Drivers read the state of an outdoor charging station from a lit slit, but the lamps sit on a circuit board inside a sealed module. The module's front has an upright slot 58 mm long and 3.2 mm wide; behind the slot's middle the board lies 16.3 mm back, at 8.5° to the front and nearer at the top, while an opal diffuser 63 by 8.2 mm begins 1.4 mm in front of the module and the cover round it 2.5 mm in front. The cover also has a touch dot, 37.5 mm above the slot's middle, and a sensor inside the module feels the finger through the module's front. What is needed, 100,000 times a year, is a piece that brings the light to the diffuser and closes the slot against water at -30 to +40 °C.

Light has to cross a gap that changes along the slit, and water must not. One clear piece does both: a blade that reaches in toward the lamps, on a flange that covers the slot. It is injection moulded in PC in a polished tool, since rough faces would scatter the light on its way.

The blade fills most of the slot. Its inner end is parallel to the board and stays 2.5 mm off it, to clear the lamps. Because the front leans, the blade is about 9.5 mm long at the top and 18 mm at the foot.

The flange is 1.2 mm thick, which leaves 0.2 mm to the diffuser, so little light is lost sideways. It overlaps the slot by 3 mm all round, and that strip is bonded to the module's front as the seal. At the top it widens into a round head 18 mm across, centred behind the touch dot. There it puts plastic in place of 1.2 of the 2.5 mm of air, through which the sensor feels a finger better. The mould is gated there, away from the lit part.

The model, in CadQuery:

```python
"""Light guide, drawn in its place in the station: X across, Y up, Z out from the wall.

The slot's middle is at Y = 156 and the touch dot at DOT_Y. FACET is the cover's
outer face; the module's front lies MODULE_GAP behind it.
"""

import math

import cadquery as cq

RIB_DRAFT = 0.6
HEIGHT = 256
TOP_DEPTH = 73
FACET_LEAN = 8.5
SLIT_Y = 156
SLIT_L = 57
SLIT_W = 2.2
DOT_Y = 193.5
FACET = cq.Plane(
    origin=(0, HEIGHT, TOP_DEPTH),
    xDir=(1, 0, 0),
    normal=(0, math.sin(math.radians(FACET_LEAN)), math.cos(math.radians(FACET_LEAN))),
)
MODULE_GAP = 5
BOARD_T = 1.6
CONTROL_Z = 65
CONTROL_TOP = CONTROL_Z + BOARD_T


def layer(outline, plane, outer, inner):
    """An outline, seen from the front, between two depths under a slanted face."""
    slab = cq.Workplane(plane).workplane(offset=-inner).rect(400, 400).extrude(inner - outer)
    return outline.intersect(slab)


def slit(grow, z=0):
    return cq.Workplane("XY", origin=(0, SLIT_Y, z)).slot2D(
        SLIT_L + 2 * grow, SLIT_W + 2 * grow, 90
    )


keyhole = (
    slit(3.5)
    .extrude(130)
    .union(cq.Workplane("XY", origin=(0, DOT_Y, 0)).circle(9).extrude(130))
)

above = cq.Workplane(FACET).workplane(offset=0.5 - MODULE_GAP).rect(400, 400).extrude(50)
rib = slit(0.25, 90).extrude(CONTROL_TOP + 2.5 - 90, taper=RIB_DRAFT).cut(above)

guide = layer(keyhole, FACET, MODULE_GAP - 1.2, MODULE_GAP).union(rib)

result = guide
```
